This housing turns on a robot's base and carries its shoulder. Datum: vertical axis J1 at floor level; x ahead, y left, z up.

J1 reducer, from below: face z 280, pilot 212, flange 250, twelve M10 on 233. Above it: bearing 100 × 10 from z 332, seal 80 × 8 from 346, then cables through a 62 opening, the harness leaving to the right. J1 motor: y 100, face z 400, pilot 110, four M8 on 145; its pinion's bearing, 62 × 12, spans z 333–345.

J2 axis: x 160, z 520. Reducer face y −42, pilot 208, flange 244, twelve M10 on 226; same motor, face y 40. The arm sweeps beyond y −80, and its striker beyond y −62, between 137 and 175 from J2.

An 8 mm pin clocks each reducer, at y 116 for J1 and z 633 for J2. On the right, at y −54, a harness bracket takes two M5 at x ±18, z 386. On the drum, at z 365, a cable guide takes two M4 at x −42, y ±11.

Round steel stops, 29.9 across: one at x 155, z 218–286, struck below z 241 with up to 35 kN in a crash of J1; two 156 from J2, at 183.7° and −53.7° from x toward z, y −79 to −39, taking 15.7 kN. J2 peaks at 2,450 Nm. The 210 kg robot is lifted here; its mass centre lies between J1 and J2. Yearly: 300.

Two reducers and two motors have to stay square to each other under 2,450 Nm, and this part's weight loads only J1. So it is ductile iron, stiffer than aluminium. At 300 a year it is sand cast round three cores and milled.

A 276 mm drum stands round the 212 pilot and leaves 32 mm of wall there, and 14 mm round the gear room above it. An upright rises from it to a 270 mm shoulder ring. In the upright a cored well leaves a 16 mm web, with a 56 × 62 window through which the harness leaves to the right.

Pads for both motors are cast on and faced. The pinion's bearing sits in its own housing under the J1 motor, close to the teeth.

The steel stops sit in pockets, so their screws carry no shear. At J2 the pocket is 22 mm deep: 15.7 kN / (30 × 22) = 24 MPa on average. The arm strikes 20.5 mm from the pocket's mid-depth, and the tilt adds 6 × 15.7 kN × 20.5 / (30 × 22²) = 133 MPa at the mouth: 157 in all, where common ductile iron yields at 250. The dog's pocket is 36 deep, in a lug on the drum. A crash of J1 puts 35 kN on the dog, 38.5 mm from mid-depth: 32 + 208 = 240 MPa at the mouth. That is close to yield, so after such a crash the lug must be checked for cracks before the robot runs again.

Two M12 threads, at x 4 and x 160, take lifting eyes on both sides of the mass centre.

CAD program (CadQuery, mm):

```python
"""Turret."""

import math
import cadquery as cq


def polar(radius, angle):
    return (radius * math.cos(math.radians(angle)), radius * math.sin(math.radians(angle)))


def circle_of(d, count):
    """A bolt circle whose holes straddle the X axis."""
    return [polar(d / 2, (k + 0.5) * 360 / count) for k in range(count)]


def both_sides(*points):
    return [(side * x, y) for x, y in points for side in (1, -1)]


def dowel(d, at):
    """The diamond pin that clocks a joint; it stands on the Y axis, between two screws."""
    return d, DOWEL_LONG[d], [(0, at)]


def level(z, way=1, x=0, y=0):
    """A face square to Z that looks along way."""
    return cq.Location(cq.Plane((x, y, z), (way, 0, 0), (0, 0, way)))


def across(y, way=1, x=0, z=0):
    """A face square to Y that looks along way."""
    return cq.Location(cq.Plane((x, y, z), (-way, 0, 0), (0, way, 0)))


def ahead(x, way=1, z=0):
    """A face square to X that looks along way."""
    return cq.Location(cq.Plane((x, 0, z), (0, way, 0), (way, 0, 0)))


def shift(x, y=0, z=0):
    """A step within a face, or off it along its normal."""
    return cq.Location((x, y, z))


def turn(angle):
    """A turn about a face's normal."""
    return cq.Location((0, 0, 0), (0, 0, 1), angle)


J2_AHEAD = 160
J2_HIGH = 520
J2_RANGE = (-60, 140)
DRAFT = 1.5
STOCK = 3
EDGE = 0.5
PITCH = {3: 0.5, 4: 0.7, 5: 0.8, 6: 1, 8: 1.25, 10: 1.5, 12: 1.75}
DOWEL_LONG = {4: 10, 6: 16, 8: 20}
ZERO_KEY = 6
NOTCH_DEEP = 4
MOTOR_130_PILOT, MOTOR_130_SCREWS = 110, (8, circle_of(145, 4))
J1_REDUCER_BODY, J1_REDUCER_FLANGE, J1_REDUCER_FLANGE_SPAN = 212, 250, (28, 58)
J1_CASE_SCREWS, J1_CASE_DOWEL = (10, circle_of(233, 12)), dowel(8, 116)
J2_REDUCER_BODY, J2_REDUCER_FLANGE, J2_REDUCER_FLANGE_SPAN = 208, 244, (18, 42)
J2_CASE_SCREWS, J2_CASE_DOWEL = (10, circle_of(226, 12)), dowel(8, 113)
BEARING_6816_D, BEARING_6816_WIDTH = 100, 10
BEARING_6908_D = 62
J1_SEAL_D, J1_SEAL_WIDTH = 80, 8
BEARING_FLOAT = 0.5
CORD_GROOVE = (2.7, 1.55)  # O-rings, squeezed 22%
LEAD_IN, LEAD_IN_ANGLE = 2.5, 30
J1_FACE = 222
J1_WELL = (253, 227)
DOG_AT = 155
DOG_SUNK = 36
DOG_SCREW = (8, [(0, 0)])
DOG_POCKET = 30
DOG_LUG = (56, 62, 27, 24)
TURRET_FOOT, TURRET_FLANGE, FLANGE_TOP, DRUM, DRUM_TOP = 250, 304, 288, 276, 365
SHOULDER, SHOULDER_BACK, UPRIGHT_NEAR, UPRIGHT_FAR, GUSSET_THICK = 270, 16, -54, 5, 16
UPRIGHT = [(-120, 345), (-116, 396), (64, 594), (200, 500), (236, 412), (176, 352), (118, 332)]
J1_MOTOR_OFF, J1_MOTOR_FACE, J2_MOTOR_FACE, MOTOR_PAD, PINION_BOSS = 100, 400, 40, 136, 146
ARM_FACE, OUTPUT_FACE, SHROUD_FACE = -80, -84, -76  # along y, at J2
WINDOW_AT, WINDOW = (0, 424), (56, 62)
J1_BEARING_AT, J1_SEAL_AT, J1_SHOULDER = 332, 346, (95, 13)  # the shoulder stands clear above the outer ring only
PINION_WALL = (332, 372)
PINION_CORED = 58
PINION_HOUSING = 82
HEAD_POCKET, PINION_FLOOR, FLOOR_RIM = (20, 293), (40, 301), 307
LIFT_POINTS, LIFT_THREAD, LIFT_LONG, LIFT_SEAT = [(4, -5, 530), (J2_AHEAD, -3, 654)], (12, [(0, 0)]), 22, 32  # for two eyebolts DIN 580 M12, on both sides of the mass centre
EYE_ROOM = (60, 45)  # milled out of the slope, so that the rear eye of 54 turns freely down to its seat
GUIDE_SEAT = 62
GUIDE_HIGH = 8
GUIDE_SCREWS = (4, [(-42, 11), (-42, -11)])
GREASE_PLUG = 10
J1_PLUGS, J2_PLUGS = [(-84, -14), (-84, 14)], [(0, 88), (0, -88)]
STOP_RADIUS, STOP_SKEW, STOP_SUNK, STOP_PROUD, STOP_SCREW = 156, 15, 22, 18, 8
STOP_POCKET = 30
STOP_THREAD = 17
STOP_GAP = 1
EAR = (74, 52)
STOP_TOUCH = 48
OVERRUN = 1


def stop_angle(radius, chord=STOP_TOUCH):
    """The angle at the joint between two points on the stop's circle."""
    return 2 * math.degrees(math.asin(chord / 2 / radius))


J2_EAR_FACE = ARM_FACE + STOP_GAP + STOP_PROUD
J2_STOPS = [polar(STOP_RADIUS, 90 - end + STOP_SKEW + way * (stop_angle(STOP_RADIUS) + OVERRUN)) for end, way in zip(J2_RANGE, (1, -1))]
BRACKET_TOP = 405
BRACKET_SCREWS = (5, both_sides((18, -19)))


def contour(start, steps, way):
    """Corners (diameter, z) of a stepped outside (way 1) or bore (way -1), each free edge chamfered."""
    points = []
    for k, (d, end) in enumerate(steps):
        first = k == 0 or way * (d - steps[k - 1][0]) > 2 * EDGE
        last = k == len(steps) - 1 or way * (d - steps[k + 1][0]) > 2 * EDGE
        points += [(d - way * 2 * EDGE, start), (d, start + EDGE)] if first else [(d, start)]
        points += [(d, end - EDGE), (d - way * 2 * EDGE, end)] if last else [(d, end)]
        start = end
    return points


def placed(face, solid):
    """Stands a solid on a face."""
    return cq.Workplane(obj=solid.val().moved(face))


def revolved(*points):
    """A solid about Z from its corners (diameter, z)."""
    return cq.Workplane("XZ").polyline([(d / 2, z) for d, z in points]).close().revolve(360, (0, 0, 0), (0, 1, 0))


def stepped(start, *steps):
    """A plain stack of cylinders (diameter, end)."""
    starts = [start] + [end for _, end in steps]
    return revolved((0, start), *[p for z, (d, end) in zip(starts, steps) for p in ((d, z), (d, end))], (0, starts[-1]))


def rounded_outline(points, low, high, radius):
    """A polygon whose corners between the points low and high are rounded."""
    corners = cq.selectors.BoxSelector((*low, -1), (*high, 1))
    return cq.Sketch().polygon([*points, points[0]]).vertices(corners).fillet(radius)


def block(face, size, corner, high, taper=DRAFT, edge=0):
    """A drafted block with round corners that stands on a face."""
    solid = cq.Workplane("XY").placeSketch(cq.Sketch().rect(*size).vertices().fillet(corner)).extrude(high, taper=taper)
    if edge:
        solid = solid.faces(">Z").edges().fillet(edge)
    return placed(face, solid)


def boss(face, d, high, taper=DRAFT, edge=0):
    """A drafted round boss that stands on a face."""
    solid = revolved((0, 0), (d, 0), (d - 2 * high * math.tan(math.radians(taper)), high), (0, high))
    if edge:
        solid = solid.faces(">Z").edges().fillet(edge)
    return placed(face, solid)


def ear(face, at, high):
    """A drafted ear that reaches out from a ring about the face's origin, to carry a stop block."""
    return block(face * turn(math.degrees(math.atan2(at[1], at[0]))) * shift(math.hypot(*at) - 12), EAR, 25, high, 2, 3)


def blend(casting, radius, *pieces):
    """Adds pieces to a casting and fillets the corner between them."""
    joined, edges = casting, casting.edges().vals()
    for piece in pieces:
        joined = joined.union(piece)
        edges = edges + piece.edges().vals()
    old = cq.Compound.makeCompound(edges)

    def is_new(edge):
        return cq.Vertex.makeVertex(*edge.positionAt(0.4).toTuple()).distance(old) > 1e-3

    return joined.edges().filter(is_new).fillet(radius)


def seat(face, steps):
    """A stepped bore: (diameter, depth) from the face inward."""
    d, depth = steps[-1]
    wall = contour(0, steps, -1)[:-2] + [(d, depth), (0, depth)]
    return placed(face, revolved((0, 0), *[(d, -z) for d, z in wall]))


def lead_in(face, d):
    """The cone that takes an O-ring into a bore."""
    return boss(face * shift(0, 0, -LEAD_IN), d, LEAD_IN, -LEAD_IN_ANGLE)


def drill_of(kind, d, depth):
    """Diameter and depth of the drill that opens a blind hole."""
    if kind == "tap":
        return round(d - PITCH[d] + 0.001, 1), depth + 3 * PITCH[d]
    return d - 0.2, depth + 1.5


def holes(kind, face, d, points, depth):
    wall = [(0, 0), (d, 0), (d, -depth)]
    if kind in ("tap", "ream"):
        drill, bottom = drill_of(kind, d, depth)
        wall += [(drill, -depth), (drill, -bottom)]
        depth = bottom + 0.45 * drill * math.tan(math.radians(20))
        wall += [(drill / 10, -depth)]
    hole = revolved(*wall, (0, -depth)).val()
    return cq.Workplane(obj=cq.Compound.makeCompound([hole.moved(face * shift(x, y)) for x, y in points]))


def tapped(face, screws, depth, through=False):
    d, points = screws
    return holes("tap through" if through else "tap", face, d, points, depth)


def grease_ports(face, points, depth):
    return holes("tap through", face, GREASE_PLUG, points, depth)


def reamed(face, dowels):
    d, length, points = dowels
    return holes("ream", face, d, points, length / 2 + 1)


def motor_seat(face, pilot, depth):
    """The recess for the O-ring under a motor's flange, and the pilot bore."""
    wide, deep = CORD_GROOVE
    return [seat(face, [(pilot + 2 * wide, deep)]), seat(face * shift(0, 0, -deep), [(pilot, depth - deep)])]


def zero_notch(face, angle, inner, outer, deep=NOTCH_DEEP):
    """A radial notch in a face, between two radii."""
    half = ZERO_KEY / 2
    centre = inner + half
    long = outer - centre + 1
    return (
        cq.Workplane(cq.Plane(face * turn(angle) * shift(centre)))
        .moveTo(0, -half)
        .lineTo(long, -half)
        .lineTo(long, half)
        .lineTo(0, half)
        .threePointArc((-half, 0), (0, -half))
        .close()
        .extrude(-deep)
    )


def on_j2(y, way):
    return across(y, way, J2_AHEAD, J2_HIGH)


J1_MOTOR_SEAT, J2_MOTOR_SEAT = level(J1_MOTOR_FACE, y=J1_MOTOR_OFF), on_j2(J2_MOTOR_FACE, 1)
J1_CASE_SEAT, J2_CASE_SEAT = J1_FACE + J1_REDUCER_FLANGE_SPAN[1], OUTPUT_FACE + J2_REDUCER_FLANGE_SPAN[1]
BRACKET_SEAT = across(UPRIGHT_NEAR, -1, WINDOW_AT[0], BRACKET_TOP)
DOG_SEAT, J1_INLET = level(TURRET_FOOT + DOG_SUNK, -1, DOG_AT), across(PINION_BOSS, z=318)
TURRET_CUTS = [
    seat(level(TURRET_FOOT, -1), [(J1_REDUCER_FLANGE + 2, J1_CASE_SEAT - TURRET_FOOT), (J1_REDUCER_BODY, 46)]),
    lead_in(level(J1_CASE_SEAT, -1), J1_REDUCER_BODY),
    seat(level(J1_BEARING_AT, -1), [(BEARING_6816_D, BEARING_6816_WIDTH + BEARING_FLOAT), J1_SHOULDER,
                                    (J1_SEAL_D, J1_SEAL_AT + J1_SEAL_WIDTH - J1_BEARING_AT), (GUIDE_SEAT, DRUM_TOP + GUIDE_HIGH - J1_BEARING_AT)]),
    tapped(level(J1_CASE_SEAT, -1), J1_CASE_SCREWS, 18),
    reamed(level(J1_CASE_SEAT, -1), J1_CASE_DOWEL),
    holes("counterbore", DOG_SEAT * shift(0, 0, DOG_SUNK), DOG_POCKET, [(0, 0)], DOG_SUNK),
    tapped(DOG_SEAT, DOG_SCREW, 14),
    zero_notch(level(TURRET_FOOT, -1), 90, J1_WELL[0] / 2 + 2, TURRET_FLANGE / 2),
    *motor_seat(J1_MOTOR_SEAT, MOTOR_130_PILOT, 7),
    seat(level(PINION_WALL[1], y=J1_MOTOR_OFF), [(BEARING_6908_D, PINION_WALL[1] - PINION_WALL[0] + 1)]),
    tapped(J1_MOTOR_SEAT, MOTOR_130_SCREWS, 16),
    grease_ports(J1_INLET, [(0, 0)], 18),
    seat(on_j2(SHROUD_FACE, -1), [(J2_REDUCER_FLANGE + 2, J2_CASE_SEAT - SHROUD_FACE), (J2_REDUCER_BODY, 62)]),
    lead_in(on_j2(J2_CASE_SEAT, -1), J2_REDUCER_BODY),
    tapped(on_j2(J2_CASE_SEAT, -1), J2_CASE_SCREWS, 19),
    reamed(on_j2(J2_CASE_SEAT, -1), J2_CASE_DOWEL),
    holes("counterbore", on_j2(J2_EAR_FACE, -1), STOP_POCKET, J2_STOPS, STOP_SUNK),
    tapped(on_j2(J2_EAR_FACE + STOP_SUNK, -1), (STOP_SCREW, J2_STOPS), STOP_THREAD),
    zero_notch(on_j2(SHROUD_FACE, -1), 0, SHOULDER / 2 - 10, SHOULDER / 2),
    tapped(BRACKET_SEAT, BRACKET_SCREWS, GUSSET_THICK, through=True),
    *motor_seat(J2_MOTOR_SEAT, MOTOR_130_PILOT, J2_MOTOR_FACE + 1),
    tapped(J2_MOTOR_SEAT, MOTOR_130_SCREWS, 16),
    grease_ports(on_j2(SHOULDER_BACK, 1), J2_PLUGS, 17),
]
WELL_CUTS = [grease_ports(level(DRUM_TOP), J1_PLUGS, 16), tapped(level(DRUM_TOP), GUIDE_SCREWS, 10)]
LIFT_SEATS = [level(z, 1, x, y) for x, y, z in LIFT_POINTS]
LIFT_CUTS = [*[holes("counterbore", face * shift(0, 0, high), d, [(0, 0)], high) for face, (d, high) in zip(LIFT_SEATS, (EYE_ROOM, (LIFT_SEAT, 2 * STOCK)))],
             *[tapped(face, LIFT_THREAD, LIFT_LONG) for face in LIFT_SEATS]]


def dog_lug():
    long, high, half, crown = DOG_LUG
    side = cq.Sketch().rect(long, high).vertices(">X and >Y").fillet(crown)
    lug = (
        cq.Workplane(cq.Plane(across(0, -1, DOG_AT - 3, TURRET_FOOT - STOCK + high / 2)))
        .placeSketch(side)
        .extrude(half, taper=DRAFT)
        .mirror("XZ", union=True)
    )
    return lug.edges().filter(lambda e: abs(e.Center().y) > half - 1 and e.Center().z > TURRET_FOOT and e.Center().x > DRUM / 2 - 5).fillet(8)


def turret_skin():
    side = rounded_outline(UPRIGHT[::-1], (-200, 300), (J2_AHEAD + 20, 700), 12)
    upright = (
        cq.Workplane("XZ").placeSketch(side).extrude(-UPRIGHT_NEAR, taper=DRAFT)
        .union(cq.Workplane("XZ").placeSketch(side).extrude(-UPRIGHT_FAR, taper=DRAFT))
        .faces("<Y").edges().fillet(4)
        .faces(">Y").edges().fillet(4)
    )
    foot = TURRET_FOOT - STOCK
    drum = rounded_outline(
        [(0, foot), (TURRET_FLANGE / 2, foot), (TURRET_FLANGE / 2, FLANGE_TOP), (DRUM / 2, FLANGE_TOP + 8), (DRUM / 2, DRUM_TOP - 3), (0, DRUM_TOP + 8)],
        (1, TURRET_FOOT), (TURRET_FLANGE, DRUM_TOP + 20), 8)
    skin = cq.Workplane("XZ").placeSketch(drum).revolve(360, (0, 0, 0), (0, 1, 0))
    skin = blend(skin, 8, upright)
    skin = blend(skin, 7, boss(on_j2(0, -1), SHOULDER + 2, STOCK - SHROUD_FACE), boss(on_j2(0, 1), SHOULDER + 2, SHOULDER_BACK, edge=3))
    skin = blend(skin, 6, block(on_j2(0, 1), (MOTOR_PAD, MOTOR_PAD), 18, J2_MOTOR_FACE + STOCK))
    pad = J1_MOTOR_FACE + STOCK + 3 - (DRUM_TOP - 16)
    skin = skin.union(block(across(0, 1, z=DRUM_TOP - 16 + pad / 2), (MOTOR_PAD + 4, pad), 8, J1_MOTOR_OFF + MOTOR_PAD / 2, 1.2))
    skin = skin.union(block(across(0, 1, z=335), (96, 100), 24, PINION_BOSS, edge=18))  # round the pinion
    skin = skin.union(dog_lug())
    for x, z in J2_STOPS:
        skin = skin.union(ear(on_j2(0, -1), (x, z), -J2_EAR_FACE))
        skin = skin.union(ear(on_j2(0, 1), (-x, z), 12))
    return skin


def turret_rooms():
    """The J1 gear room, the J2 gear room and the cable well behind the gusset"""
    foot, wide, pilot = TURRET_FOOT - STOCK, J1_REDUCER_FLANGE - 4, J1_REDUCER_BODY - 2 * STOCK
    section = rounded_outline(
        [(0, foot), (wide / 2, foot), (wide / 2, J1_CASE_SEAT - STOCK), (pilot / 2, J1_CASE_SEAT - STOCK), (pilot / 2, 312), (124, 318), (124, 351), (64, 351),
         (62, J1_BEARING_AT - STOCK), (47, J1_BEARING_AT - STOCK), (47, 339), (GUIDE_SEAT / 2 - STOCK, 339), (GUIDE_SEAT / 2 - STOCK, DRUM_TOP + 10), (0, DRUM_TOP + 10)],
        (63, 310), (200, 400), 6)
    (pocket, bottom), (flat, floor) = HEAD_POCKET, PINION_FLOOR
    pinion = level(0, y=J1_MOTOR_OFF)
    j1 = (
        cq.Workplane("XZ").placeSketch(section).revolve(360, (0, 0, 0), (0, 1, 0))
        .cut(boss(level(DRUM_TOP, -1, y=J1_MOTOR_OFF), PINION_HOUSING, DRUM_TOP - PINION_WALL[0], edge=3))
        .union(placed(pinion, revolved((0, bottom), (pocket, bottom), (pocket, floor), (flat, floor), (PINION_CORED, FLOOR_RIM), (0, FLOOR_RIM))))
        .union(placed(pinion, stepped(FLOOR_RIM, (PINION_CORED, PINION_WALL[1]), (MOTOR_130_PILOT - 2 * STOCK, J1_MOTOR_FACE + 8))))
    )
    j2 = placed(on_j2(0, 1), stepped(SHROUD_FACE - STOCK, (J2_REDUCER_FLANGE - 4, J2_CASE_SEAT - STOCK), (J2_REDUCER_BODY - 2 * STOCK, 0), (MOTOR_130_PILOT - 2 * STOCK, J2_MOTOR_FACE + STOCK)))
    j2 = j2.edges("%CIRCLE").filter(lambda e: abs(e.Center().y) < 1).fillet(5)
    well = (
        cq.Workplane(cq.Plane(across(UPRIGHT_NEAR + GUSSET_THICK, -1)))
        .polyline([(-160, DRUM_TOP), (42, DRUM_TOP), (42, 432), (16, 476), (-22, 476), (-56, 508), (-160, 430)])
        .close()
        .extrude(UPRIGHT_NEAR + GUSSET_THICK - (J1_MOTOR_OFF - MOTOR_PAD / 2))
        .edges().fillet(5)
        .union(block(ahead(30, 1, DRUM_TOP + 18) * shift(-23), (28, 34), 10, 112, 2, 5))  # hollows the web under the shoulder
        .union(block(across(0, -1, *WINDOW_AT), WINDOW, 22, 20 - UPRIGHT_NEAR))
    )
    return j1, j2, well


turret = turret_skin()
for room in turret_rooms():
    turret = turret.cut(room)

# the casting's stock comes off down to the machined faces
turret = turret.cut(cq.Workplane("XY", origin=(0, 0, TURRET_FOOT)).rect(500, 500).extrude(-2 * STOCK))
turret = turret.cut(boss(on_j2(SHROUD_FACE, -1), SHOULDER + 2, STOCK, 0))
turret = turret.cut(stepped(J1_BEARING_AT - STOCK, (130, J1_BEARING_AT)))
for face in (J2_MOTOR_SEAT, J1_MOTOR_SEAT):
    turret = turret.cut(cq.Workplane(cq.Plane(face)).rect(MOTOR_PAD + 8, MOTOR_PAD + 2).extrude(2 * STOCK))

for tool in TURRET_CUTS + WELL_CUTS + LIFT_CUTS:
    turret = turret.cut(tool)

result = turret
```
